Datum: the engine's mounting face; "forward" is into the engine.

- Locates a shutoff solenoid in a 24 mm bore, 18 mm deep, whose O-ring seals in the first 5 mm.
- Passes from inside through a 2 mm can bottom and a 3.2 mm flange, both with 23.9 mm holes, and holds the two together for good.
- Coil former begins 8.2 mm behind the datum.
- Holds a brass tube of 17.46 mm outside, ending 10.8 mm forward; then a 17.4 x 1.2 mm stop washer; then a rubber seal for a 12 mm pocket, 3 mm long. All enter from behind.
- A 4 mm pin slides out through the front.
- Must pass flux from the can to a 16.34 mm plunger (210 mm²), whose front end retreats to 2.2 mm behind the datum.
- The returning plunger strikes the washer with about 0.15 J.
- Oil mist in front. 50,000 a year.

The piece is both spigot and flux ring, so it is soft steel: C10C, cold formed and then bored for tube and seal in one holding. It is brazed to can and flange, which rules out leaded steel.

A collar 31 mm across and 3 mm thick lies on the can's bottom over 306 mm², more than the plunger's section. It reaches back to 8.2 mm, which leaves 6 mm of overlap with the plunger when that is pulled in.

The spigot is 23.85 mm for 6.5 mm, past the O-ring, then tapers to 20.2 mm at the tip, 16.5 mm forward. The 17.6 mm bore leaves 0.14 mm on the diameter for retaining compound, and the wall round it is about 2 mm at its thinnest. It ends in a shoulder at 12 mm that backs the stop washer. Beyond lies the 12 mm seal pocket, closed by a 1.5 mm front wall with an 8.5 mm opening, wide enough for the seal's lip to move. Chamfers of 0.4 mm lead tube and seal in.

The part in FreeCAD (millimetres):

```python
"""Nose. Its collar lies inside the can and leads the flux to the plunger."""

import FreeCAD as App
import Part
from FreeCAD import Vector

FLANGE_T = 3.2
PILOT_D, SPIGOT_L = 24, 6.5
PILOT_PLAY = 0.15
SPIGOT_D = PILOT_D - PILOT_PLAY
NOSE_L, NOSE_STEP, TIP_D, TIP_EDGE, MOUTH_D = 16.5, 0.3, 20.2, 0.8, 8.5
TIP_T, NOSE_BORE, COLLAR_D, COLLAR_T, LEAD_IN = 1.5, 17.6, 31, 3, 0.4
CAN_T = 2
SEAL_D = 12
SEAL_H = 3
COLLAR_Z = -FLANGE_T - CAN_T - COLLAR_T
SEAL_Z = NOSE_L - TIP_T - SEAL_H


def nose_outside():
    back = COLLAR_Z + COLLAR_T
    return [(COLLAR_D / 2, COLLAR_Z), (COLLAR_D / 2, back), (SPIGOT_D / 2, back), (SPIGOT_D / 2, SPIGOT_L),
            (SPIGOT_D / 2 - NOSE_STEP, SPIGOT_L + NOSE_STEP), (TIP_D / 2, NOSE_L)]


bore = NOSE_BORE / 2
points = [(bore, COLLAR_Z + LEAD_IN), (bore + LEAD_IN, COLLAR_Z), *nose_outside(),
          (MOUTH_D / 2, NOSE_L), (MOUTH_D / 2, NOSE_L - TIP_T), (SEAL_D / 2, NOSE_L - TIP_T),
          (SEAL_D / 2, SEAL_Z + LEAD_IN), (SEAL_D / 2 + LEAD_IN, SEAL_Z), (bore, SEAL_Z)]
profile = Part.makePolygon([Vector(r, 0, z) for r, z in points + points[:1]])
nose = Part.Face(profile).revolve(Vector(0, 0, 0), Vector(0, 0, 1), 360)

tip_edges = [e for e in nose.Edges
             if isinstance(e.Curve, Part.Circle) and abs(e.Curve.Radius - TIP_D / 2) < 1e-6]
nose = nose.makeFillet(TIP_EDGE, tip_edges)

result = nose
Part.show(result)
```
